Two 76.2 mm propellers on one side of a 0.47 kg camera aircraft need a guard that also guides their air, and that survives 1 m/s bumps and 60 °C in a parked car. Measured from the point midway between the rotor axes, on the top face of the 3 mm plate below, the axes stand at x = ±48.4 mm with the propellers 13 mm up; a 6.3 mm brace joins them, and the plate has 2.4 mm holes at (0, 0) and in 9 mm tabs at (±75.6, 35.8), for 2 x 7 mm thread-forming screws from below. Toward the body, 4.5 mm standoffs at (±64, −51.2) offer their lowest 9 mm, and an upper plate's edge runs along y = −47.7, or −43.3 where x is within ±22.5, between heights of 25 and 27 mm; the other side of the craft takes the same guard turned by 180°, which makes 400 a year.

PETG is tough, and softens only near 80 °C. At 400 a year a mould doesn't pay, so the guard is filament printed, upright, with the beads running round the rings.

The 80 mm bores leave 1.9 mm at the blade tips and stay straight up to the propeller, 13 mm high. Above it the inlet opens at about 40° from upright, which needs no support. The lips are 98 mm across on a 96.7 mm spacing, so they merge, and a low web on the brace joins the barrels below.

Ears and web boss are 4.2 mm high, for 4 mm of thread in 1.6 mm pilot holes. The ears are blended into the 1.3 mm barrel wall, where a bump would start a crack.

Stays 9 mm high lead to sleeves bored 4.4 mm and slit, which grip the 4.5 mm standoffs. The lips are trimmed 0.5 mm short of the upper plate's edge. Each also has a shallow scallop.

Mirror symmetry lets one form serve both sides.

The part in OpenSCAD (millimetres):

```openscad
// Twin duct. Both ducts of one side, joined at lips and web. The origin lies midway between their axes; the body is toward -y.

$fn = 96;
DUCT_FN = 240;  // facets of the large radii
eps = 0.01;

WHEELBASE = 160;
ARM_ANGLE = 52.8;
MOTOR_X = WHEELBASE / 2 * cos(ARM_ANGLE);
MOTOR_Y = WHEELBASE / 2 * sin(ARM_ANGLE);
PROPELLER_D = 76.2;  // 3-inch propeller
POST_Y = 12.5;
POST_OUTER_X = 64;
CORNER_R = 3.5;
BODY_W = 2 * (POST_Y + CORNER_R);
SPOKE_W = 6.3;
EAR_R = 45;
EAR_D = 9;
POST_D = 4.5;
SLEEVE_D = 7.2;
SLEEVE_GRIP = POST_D - 0.1;
SLIT_W = 0.8;
LEAD_IN = 0.4;
STAY_H = 9;
TIP_GAP = 1.9;
BORE_R = PROPELLER_D / 2 + TIP_GAP;
DUCT_WALL = 1.3;
DUCT_H = 26.6;
FLARE_FROM = 17.4;
FLARE_OUT = 7.7;
FLARE_BLEND_R = 12;
CUTAWAY_ANGLE = 22;
CUTAWAY_W = 30;
CUTAWAY_DEEP = 2.4;
CUTAWAY_SLOPE = 25;
LIP_LAND = 0.6;
LIP_GAP = 0.5;
EAR_H = 4.2;  // holds two diameters of the screw's thread
EAR_PILOT_D = 1.6;
PILOT_LEAD_IN = 0.4;
EAR_BLEND_R = 2.4;  // a stiff print needs a blend at the ear's root
ROOT_R = 2;
WEB_H = 2.4;
WEB_BOSS_D = 6;
STAY_W = 3.5;

barrel_r = BORE_R + DUCT_WALL;
post_y = POST_Y - MOTOR_Y;
stay_reach = norm([POST_OUTER_X - MOTOR_X, post_y]);
stay_angle = atan2(post_y, POST_OUTER_X - MOTOR_X);


module both_sides() {
    children();
    mirror([1, 0, 0]) children();
}

// A duct's skin as a solid: a barrel that blends into the conical inlet, which may end in an upright land.
// Its ends may run over, for use as a cutter.
module flared(radius, land = 0, over = 0) {
    turn = atan2(FLARE_OUT, DUCT_H - land - FLARE_FROM);
    blend_z = FLARE_FROM - FLARE_BLEND_R * tan(turn / 2);
    steps = 12;
    rotate_extrude($fn = DUCT_FN)
        polygon(concat(
            [[0, -over], [radius, -over]],
            [for (i = [0:steps])
                [radius + FLARE_BLEND_R * (1 - cos(turn * i / steps)),
                 blend_z + FLARE_BLEND_R * sin(turn * i / steps)]],
            [[radius + FLARE_OUT, DUCT_H - land],
             [radius + FLARE_OUT, DUCT_H + over],
             [0, DUCT_H + over]]
        ));
}

// The fillets between a round at the origin and a strip along +X.
module root(radius, width) {
    y = width / 2 + ROOT_R;
    x = sqrt(pow(radius + ROOT_R, 2) - y * y);
    difference() {
        polygon([[0, 0], [x, -y], [x, y]]);
        for (side = [1, -1])
            translate([x, side * y]) circle(ROOT_R);
    }
}

// An ear along +X from the duct's axis, blended into the barrel at its sides and on top.
module duct_ear() {
    difference() {
        linear_extrude(EAR_H + EAR_BLEND_R) {
            hull() {
                circle(d = EAR_D);
                translate([EAR_R, 0]) circle(d = EAR_D);
            }
            root(barrel_r, EAR_D);
        }
        rotate_extrude($fn = DUCT_FN)
            translate([barrel_r, EAR_H])
                hull() {
                    translate([EAR_BLEND_R, EAR_BLEND_R]) circle(EAR_BLEND_R);
                    translate([EAR_BLEND_R, 0]) square([2 * EAR_D, EAR_D]);
                    translate([0, EAR_BLEND_R]) square([2 * EAR_D, EAR_D]);
                }
    }
}

// A stay along +X from the duct's axis, blended into the barrel and into its sleeve.
module duct_stay(reach) {
    linear_extrude(STAY_H) {
        translate([0, -STAY_W / 2]) square([reach, STAY_W]);
        root(barrel_r, STAY_W);
        translate([reach, 0]) {
            circle(d = SLEEVE_D);
            mirror([1, 0]) root(SLEEVE_D / 2, STAY_W);
        }
    }
}

// A through hole from z = 0, chamfered at its lower mouth.
module hole(diameter, height, lead_in) {
    translate([0, 0, -eps]) {
        cylinder(d = diameter, h = height + 2 * eps);
        cylinder(d1 = diameter + 2 * (lead_in + eps), d2 = diameter, h = lead_in + eps);
    }
}

module scallop() {
    scallop_r = (pow(CUTAWAY_W, 2) / 4 + pow(CUTAWAY_DEEP, 2)) / (2 * CUTAWAY_DEEP);
    scallop_out = sqrt(pow(BORE_R + FLARE_OUT + DUCT_WALL / 2, 2) - pow(CUTAWAY_W, 2) / 4);
    // Its floor falls outward, which leaves the lip a blunt edge
    rotate(CUTAWAY_ANGLE)
        translate([scallop_out, 0, DUCT_H - CUTAWAY_DEEP])
            rotate([0, 90 + CUTAWAY_SLOPE, 0])
                translate([-scallop_r, 0, 0])
                    cylinder(r = scallop_r, h = 2 * FLARE_OUT, center = true, $fn = DUCT_FN);
}


difference() {
    union() {
        both_sides() translate([MOTOR_X, 0, 0]) flared(barrel_r, LIP_LAND);
        // Web on the side brace, with a boss for its screw
        translate([-MOTOR_X, -SPOKE_W / 2, 0]) cube([2 * MOTOR_X, SPOKE_W, WEB_H]);
        cylinder(d = WEB_BOSS_D, h = EAR_H);
        // Ears on the outer tabs
        both_sides() translate([MOTOR_X, 0, 0]) rotate(ARM_ANGLE) duct_ear();
        // Stays, with sleeves for the end standoffs
        both_sides() translate([MOTOR_X, 0, 0]) rotate(stay_angle) duct_stay(stay_reach);
    }
    both_sides() translate([MOTOR_X, 0, 0]) flared(BORE_R, over = eps);
    // A scallop in each lip, fore and aft
    both_sides() translate([MOTOR_X, 0, 0]) scallop();
    // The lips are trimmed along the top plate
    translate([-WHEELBASE / 2, BODY_W / 2 + LIP_GAP - MOTOR_Y - FLARE_OUT, FLARE_FROM])
        cube([WHEELBASE, FLARE_OUT, DUCT_H]);
    // Bores of the sleeves, slit toward the middle of the bay
    both_sides() translate([POST_OUTER_X, post_y, 0]) hole(SLEEVE_GRIP, STAY_H, LEAD_IN);
    translate([-POST_OUTER_X, post_y - SLIT_W / 2, -eps])
        cube([2 * POST_OUTER_X, SLIT_W, STAY_H + 2 * eps]);
    // Pilot holes, in which the screws form their thread
    both_sides()
        translate([MOTOR_X, 0, 0]) rotate(ARM_ANGLE) translate([EAR_R, 0, 0])
            hole(EAR_PILOT_D, EAR_H, PILOT_LEAD_IN);
    hole(EAR_PILOT_D, EAR_H, PILOT_LEAD_IN);
}
```
